- Covers a shaker's drive, holds its controls, and is gripped to lift the 7.5 kg machine (74 N).
- Datum in mm: bench z = 0, x from the middle, y rearward.
- Steel floor, top at z = 18: M5 clearance holes at (±104, -187) and (±80, 197).
- Shafts at (0, -41) and (±61, 117). On each, a 20 mm cup circles at 10 mm radius and rises through the cover. Wider mounts pass over at z = 95, under a tray.
- Weights turn below z = 80, out to x = ±109.
- Rocker 31 x 14 at (0, -193.5, 28.6); sockets at y = 205, z = 32, x = -30 to 29.
- Control plane: falls forward at 28° from y = -128, z = 88.4. Down the slope: pane 89 x 31 x 1 at 29.5, 3 mm lamp at (21, 51.5), M7 encoders at (±41, 69). A 0.25 film covers it; a board hangs 9.5 below, on 2.9 mm tapping screws at (±54, 20), and its 82 x 24 LCD rises behind the pane to 1.5 below.
- Plan limit 290 x 465.
- Dripping water, 70% ethanol, -10 to 40 °C.
- 3,000 a year.

Three moving cups must pass through a cover that keeps drips out. Folded sheet would need separate collars and sealed seams. At 3,000 a year a mould is worth its cost, so this is one PC-ABS moulding, 3 mm thick at the deck.

- **Shaft openings.** Each cup sweeps 40 mm, and a 44 mm bore leaves 2 mm all round. Collars 2.5 mm high hold back water on the deck and stay 2.5 mm under the mounts.
- **Straight draw.** The switch recess and the socket opening run down to the rim. The part leaves a two-plate mould without slides, and lowers over the switch and sockets. For the same draw, the board's posts stand upright with slanted ends, and the window flares inward.
- **Drilled holes.** The encoder, lamp and board-screw holes lie square to the slope and would lock in the mould, so they are drilled in a jig.
- **Panel.** A recess 0.3 mm deep shields the film's edge.
- **Bosses.** Four hollow bosses take threaded inserts.

Resistance to ethanol is to be tested.

CAD program (FreeCAD, mm):

```python
"""Housing."""

import math
import FreeCAD as App
import Part
from FreeCAD import Vector

LENGTH, WIDTH, WALL = 420, 262, 3
RIM_Z, TOP_Z, DECK_Z = 17.5, 87.5, 90
DRAFT, CORE_DRAFT = 1.5, 0.6
FRONT_CORNER_Y, REAR_CORNER_Y, REAR_X = -195, 185, 104
POST_X, POST_Y, POST_STEP = 97.5, -204.5, 4.5  # corner posts stand proud of the bowed front
WAIST_X, RELIEF_WAIST_X, RELIEF_STEP = 117.4, 115.5, 0.8  # the finger ledge is 0.8 deep at its ends and 1.4 at its middle
ARCH_Z, SHOULDER, REAR_KNEE = 51, (130, 53), (208.7, 66)
TOP_X, TOP_REAR_Y = 114.5, 192
DECK = (225, 304, 7)  # width, length, corner radius
DECK_Y = 32
RECESS_W, RECESS_Z, RECESS_Y, RECESS_WALL = 54, 36, -196.5, 2
PORT_W, PORT_Z = 72, 42  # opening for the rear sockets
COLLAR_D, COLLAR_BORE, COLLAR_H = 49, 44, 2.5  # drip collars; they lift off over the bearing cups
FRONT_BOSS, REAR_BOSS, BOSS_D = (104, -187), (80, 197), 11
SLOPE, PANEL_RISE, PANEL_EDGE_Y = 28, 0.8, -128
PANEL = App.Placement(
    Vector(0, PANEL_EDGE_Y, TOP_Z + PANEL_RISE / math.cos(math.radians(SLOPE))),
    App.Rotation(Vector(1, 0, 0), SLOPE),
)
PANEL_NORMAL = PANEL.Rotation.multVec(Vector(0, 0, 1))
OVERLAY_TOP, OVERLAY_SIDE, OVERLAY_CORNER, OVERLAY_NOSE = (96.5, 1.5), (103.5, -36), (108, -74), -88.5
PANE_T = 1
WINDOW_Y = -29.5
LCD, PANE = (82, 24, 8), (89, 31)
LAMP_AT, LAMP_HOLE = (21, -51.5), 3.2
KNOB_X, KNOB_Y, KNOB_HOLE = 41, -69, 7.2
KNOBS = [(-KNOB_X, KNOB_Y), (KNOB_X, KNOB_Y)]
PANEL_HOLES = [(LAMP_AT, LAMP_HOLE), *[(at, KNOB_HOLE) for at in KNOBS]]
ENCODER_H = 6.5
PILOT_D = 2.3
PILOT_DEPTH = 7
DISPLAY_SCREWS = [(-54, -20), (54, -20)]
FLOOR_Z = 18
SWITCH_RIM = (31, 14, 2)
DRIVE_Y, CRANK_X, CRANK_Y = 38, 61, 79
CRANKS = [(0, DRIVE_Y - CRANK_Y), (CRANK_X, DRIVE_Y + CRANK_Y), (-CRANK_X, DRIVE_Y + CRANK_Y)]


def both(x, *ys):
    return [(side * x, y) for y in ys for side in (-1, 1)]


BOSSES = both(*FRONT_BOSS) + both(*REAR_BOSS)


def on_panel(shape):
    """Moves a shape from the panel's coordinates into place."""
    return shape.transformed(PANEL.toMatrix())


def below(shape, point, normal, depth=0):
    """What is left of a shape under a plane, or at a depth under it."""
    away = Part.makeBox(1200, 1200, 400, Vector(-600, -600, -depth))
    away.Placement = App.Placement(point, App.Rotation(Vector(0, 0, 1), normal))
    return shape.cut(away)


def turned(*points):
    """A solid of revolution about z, from (radius, z) corners."""
    corners = [Vector(r, 0, z) for r, z in points]
    return Part.Face(Part.makePolygon(corners + corners[:1])).revolve(Vector(0, 0, 0), Vector(0, 0, 1), 360)


def tapered(width, length, radius, height, taper):
    """A rounded rectangle raised from z = 0; it narrows upward if the taper is positive."""
    wires = []
    for z, inset in ((0, 0), (height, height * math.tan(math.radians(taper)))):
        x, y, r = width / 2 - inset, length / 2 - inset, radius - inset
        u, v, k = x - r, y - r, r * math.sqrt(0.5)
        corners = [
            (Vector(x, v, z), Vector(u + k, v + k, z), Vector(u, y, z)),
            (Vector(-u, y, z), Vector(-u - k, v + k, z), Vector(-x, v, z)),
            (Vector(-x, -v, z), Vector(-u - k, -v - k, z), Vector(-u, -y, z)),
            (Vector(u, -y, z), Vector(u + k, -v - k, z), Vector(x, -v, z)),
        ]
        edges = []
        for i, arc in enumerate(corners):
            edges.append(Part.LineSegment(corners[i - 1][2], arc[0]).toShape())
            edges.append(Part.Arc(*arc).toShape())
        wires.append(Part.Wire(edges))
    return Part.makeLoft(wires, True, True)


def waists(waist, z, height, low, high):
    """The space beside the waisted sides, set in by low at its foot and by high at its top."""
    sag, half = WIDTH / 2 - waist, (REAR_CORNER_Y - FRONT_CORNER_Y) / 2
    radius = (half**2 + sag**2) / (2 * sag)
    centre = Vector(waist + radius, (FRONT_CORNER_Y + REAR_CORNER_Y) / 2, z)
    side = Part.makeCone(radius + low, radius + high, height, centre)
    return [side, side.mirror(Vector(0, 0, 0), Vector(1, 0, 0))]


def front_gap(inset, lean):
    """The space before the bowed front, between the posts; draft rounds its corners."""
    bow = LENGTH / 2 + POST_Y + POST_STEP
    radius = (POST_X**2 + bow**2) / (2 * bow)
    centre_y = radius - LENGTH / 2
    radius -= inset
    x = POST_X + inset
    y = centre_y - math.sqrt(radius**2 - x**2)
    turn = math.atan2(centre_y - y, -x)
    wires = []
    for z, r in ((RIM_Z, 0.005), (RIM_Z + DECK_Z, lean)):
        right = [Vector(x + r, -LENGTH / 2 - 30, z)]
        right += [Vector(x + r * math.cos(a), y + r * math.sin(a), z) for a in (0, turn / 2, turn)]
        left = [Vector(-p.x, p.y, z) for p in right]
        wires.append(Part.Wire([
            Part.LineSegment(right[0], right[1]).toShape(),
            Part.Arc(right[1], right[2], right[3]).toShape(),
            Part.Arc(right[3], Vector(0, centre_y - radius + r, z), left[3]).toShape(),
            Part.Arc(left[3], left[2], left[1]).toShape(),
            Part.LineSegment(left[1], left[0]).toShape(),
            Part.LineSegment(left[0], right[0]).toShape(),
        ]))
    return Part.makeLoft(wires, True, True)


def housing_plan(waist, inset, draft):
    """The rim's outline, raised with draft: bowed front, corner posts, waisted sides, chamfered rear."""
    front, rear = (WIDTH / 2, FRONT_CORNER_Y), (WIDTH / 2, REAR_CORNER_Y)
    slope = math.tan(math.radians(draft))
    depth = inset * math.cos(math.radians(draft))
    plan = Part.makeBox(WIDTH + 20, LENGTH + 20, DECK_Z, Vector(-WIDTH / 2 - 10, -LENGTH / 2 - 10, RIM_Z))
    for (x0, y0), (x1, y1) in (((POST_X, POST_Y), front), (rear, (REAR_X, LENGTH / 2))):
        for s in (-1, 1):
            normal = Vector(s * (y1 - y0), x0 - x1, slope * math.hypot(x1 - x0, y1 - y0))
            plan = below(plan, Vector(s * x0, y0, RIM_Z), normal, depth)
    plan = below(plan, Vector(0, LENGTH / 2, RIM_Z), Vector(0, 1, slope), depth)
    lean = DECK_Z * slope
    for space in waists(waist, RIM_Z, DECK_Z, inset, inset + lean) + [front_gap(inset, lean)]:
        plan = plan.cut(space)
    return plan


def overlay_outline(z, side=0, nose=0, top=0):
    """The overlay's edge, grown by a margin at the sides, the nose and the top, at a height over the panel."""
    upper, corner = (OVERLAY_TOP[0] + side, OVERLAY_TOP[1] + top), (OVERLAY_CORNER[0] + side, OVERLAY_CORNER[1] - nose)
    middle = (OVERLAY_SIDE[0] + side, OVERLAY_SIDE[1])
    right = [Vector(x, y, z) for x, y in (upper, middle, corner)]
    left = [Vector(-p.x, p.y, z) for p in right]
    return Part.Wire([
        Part.Arc(right[0], right[1], right[2]).toShape(),
        Part.Arc(right[2], Vector(0, OVERLAY_NOSE - nose, z), left[2]).toShape(),
        Part.Arc(left[2], left[1], left[0]).toShape(),
        Part.LineSegment(left[0], right[0]).toShape(),
    ])


def housing_body(inset=0):
    """The housing as a solid; with an inset, the room inside it."""
    shoulder, top = Vector(SHOULDER[0], REAR_CORNER_Y, SHOULDER[1]), Vector(TOP_X, REAR_CORNER_Y, TOP_Z)
    knee, rear = Vector(REAR_X - 1, *REAR_KNEE), Vector(0, TOP_REAR_Y, TOP_Z)
    side, corner = Vector(0, 1, 0).cross(top - shoulder), (knee - shoulder).cross(top - shoulder)
    facets = [(Vector(s * top.x, top.y, top.z), Vector(s * n.x, n.y, n.z)) for n in (side, corner) for s in (-1, 1)]
    facets.append((rear, Vector(0, TOP_Z - knee.z, knee.y - TOP_REAR_Y)))
    body = Part.makeBox(
        WIDTH + 20, LENGTH + 20, TOP_Z - RIM_Z - inset, Vector(-WIDTH / 2 - 10, -LENGTH / 2 - 10, RIM_Z)
    )
    body = below(body, PANEL.Base, PANEL_NORMAL, max(PANEL_RISE, inset))
    if not inset:  # the bevelled plateau of the control panel
        plateau = Part.makeLoft([overlay_outline(-3.2, 15, 12, 2.8), overlay_outline(0.3, 1.2, 1.2, 1.2)], True)
        body = body.fuse(on_panel(plateau))
    deck = tapered(DECK[0] - 2.6 * inset, DECK[1] - 2.6 * inset, DECK[2] - inset, DECK_Z - TOP_Z, 25)
    body = body.fuse(deck.translated(Vector(0, DECK_Y, TOP_Z - inset))).removeSplitter()
    for point, normal in facets:
        body = below(body, point, normal, inset)
    plan = housing_plan(RELIEF_WAIST_X if inset else WAIST_X, inset, CORE_DRAFT if inset else DRAFT)
    return body.common(plan)


def side_arch(width):
    x = -width / 2
    ends = Vector(x, FRONT_CORNER_Y + 4, RIM_Z), Vector(x, REAR_CORNER_Y - 4, RIM_Z)
    crown = Vector(x, (FRONT_CORNER_Y + REAR_CORNER_Y) / 2, ARCH_Z)
    outline = Part.Wire([Part.Arc(ends[0], crown, ends[1]).toShape(), Part.LineSegment(ends[1], ends[0]).toShape()])
    return Part.Face(outline).extrude(Vector(width, 0, 0))


def notch(width, top, radius, y0, y1):
    """An opening that rises from the rim, with draft, between y0 and y1."""
    lean = (top - RIM_Z) * math.tan(math.radians(1))
    corners = [(-width / 2, RIM_Z), (width / 2, RIM_Z), (width / 2 - lean, top), (lean - width / 2, top)]
    face = Part.Face(Part.makePolygon([Vector(x, y0, z) for x, z in corners + corners[:1]]))
    opening = face.extrude(Vector(0, y1 - y0, 0))
    edges = [e for e in opening.Edges if e.BoundBox.ZMin > top - 0.01 and e.BoundBox.XLength < 0.01]
    return opening.makeFillet(radius, edges)


def display_post(x, y):
    """An upright post, a slot in plan, whose slanted end carries the display board."""
    seat = -WALL - ENCODER_H
    at_y = PANEL.multVec(Vector(x, y, seat + 3)).y
    half = (10.5 - 6.2) / 2
    wires = []
    for z, r in ((TOP_Z - 30, 6.2 / 2 - 30 * math.tan(math.radians(CORE_DRAFT))), (TOP_Z, 6.2 / 2)):
        a, b = Vector(x + r, at_y - half, z), Vector(x + r, at_y + half, z)
        c, d = Vector(x - r, at_y + half, z), Vector(x - r, at_y - half, z)
        wires.append(Part.Wire([
            Part.LineSegment(a, b).toShape(),
            Part.Arc(b, Vector(x, at_y + half + r, z), c).toShape(),
            Part.LineSegment(c, d).toShape(),
            Part.Arc(d, Vector(x, at_y - half - r, z), a).toShape(),
        ]))
    post = Part.makeLoft(wires, True, True)
    return below(post, PANEL.multVec(Vector(0, 0, seat)), PANEL_NORMAL * -1)


def rib(x, y):
    """A rib from a rear boss to the wall."""
    wires = []
    for z, grow in ((FLOOR_Z + 1, 0), (FLOOR_Z + 71, 70 * math.tan(math.radians(CORE_DRAFT)))):
        u, v = 1.2 / 2 + grow, 9 / 2 + grow
        corners = [(-u, -v), (u, -v), (u, v), (-u, v), (-u, -v)]
        wires.append(Part.makePolygon([Vector(x + dx, y + dy, z) for dx, dy in corners]))
    return Part.makeLoft(wires, True, True)


def housing_moulding():
    step = RELIEF_STEP / 2
    lean = ARCH_Z * math.tan(math.radians(CORE_DRAFT))
    arch = side_arch(WIDTH + 20)
    relief = [arch.common(side) for side in waists(RELIEF_WAIST_X, 1, ARCH_Z, step + lean, step)]

    # wall round the switch recess
    outer = tapered(RECESS_W + 1 + 2 * RECESS_WALL, 30 + 2 * RECESS_WALL, 4 + RECESS_WALL, 40, -CORE_DRAFT)
    inner = tapered(RECESS_W + 1, 30, 4, 40, CORE_DRAFT)
    inside = outer.cut(inner).translated(Vector(0, RECESS_Y - 15, RIM_Z))
    inside = inside.cut(notch(SWITCH_RIM[0] + 2, RECESS_Z + 0.6, 0.5, RECESS_Y - 2, RECESS_Y + 5))
    ribs = [rib(x, y) for x, y in both(REAR_BOSS[0], REAR_BOSS[1] + 9)]
    boss = turned((3, 0), (BOSS_D / 2, 0), (BOSS_D / 2 + 0.65, 70), (2.4, 70), (3, 9))
    bosses = [boss.translated(Vector(x, y, FLOOR_Z)) for x, y in BOSSES]
    posts = [display_post(x, y) for x, y in DISPLAY_SCREWS]
    inside = inside.multiFuse(ribs + bosses + posts)
    inside = inside.common(housing_body(WALL - PANEL_RISE))

    housing = housing_body()
    for side in relief:
        housing = housing.cut(side)
    housing = housing.cut(housing_body(WALL))
    housing = housing.fuse(inside).removeSplitter()
    housing = housing.cut(notch(RECESS_W, RECESS_Z, 3, -LENGTH / 2 - 5, RECESS_Y - 6))
    housing = housing.cut(notch(PORT_W, PORT_Z, 3, LENGTH / 2 - 6, LENGTH / 2 + 5))
    raised = [Part.makeCone(COLLAR_D / 2 + 0.3, COLLAR_D / 2, COLLAR_H, Vector(x, y, DECK_Z)) for x, y in CRANKS]
    raised.append(Part.makeCone(3, 2.8, COLLAR_H, Vector(0, DECK_Y, DECK_Z)))  # stub of the sprue
    housing = housing.multiFuse(raised).removeSplitter()
    for x, y in CRANKS:
        bore = Part.makeCone(COLLAR_BORE / 2 + 0.2, COLLAR_BORE / 2, COLLAR_H + WALL + 1, Vector(x, y, DECK_Z - WALL - 1))
        housing = housing.cut(bore)
    overlay = Part.makeLoft([overlay_outline(0, 0.2, 0.2, 0.2), overlay_outline(0.6, 0.6, 0.6, 0.6)], True)
    housing = housing.cut(on_panel(overlay))
    # seat of the pane
    pane = tapered(PANE[0] + 0.4, PANE[1] + 0.4, 1.5, PANE_T + 0.1, -SLOPE - 4)
    housing = housing.cut(on_panel(pane.translated(Vector(0, WINDOW_Y, -PANE_T))))
    # the window flares inward, so that it draws upright
    window = tapered(LCD[0] + 4, LCD[1] + 4, 2.5, WALL - PANE_T, SLOPE + 4)
    return housing.cut(on_panel(window.translated(Vector(0, WINDOW_Y, -WALL))))


housing = housing_moulding()
for x, y in DISPLAY_SCREWS:
    housing = housing.cut(on_panel(Part.makeCylinder(PILOT_D / 2, PILOT_DEPTH, Vector(x, y, -WALL - ENCODER_H))))
for (x, y), d in PANEL_HOLES:
    housing = housing.cut(on_panel(Part.makeCylinder(d / 2, WALL, Vector(x, y, -WALL))))

result = housing.removeSplitter()
Part.show(result)
```
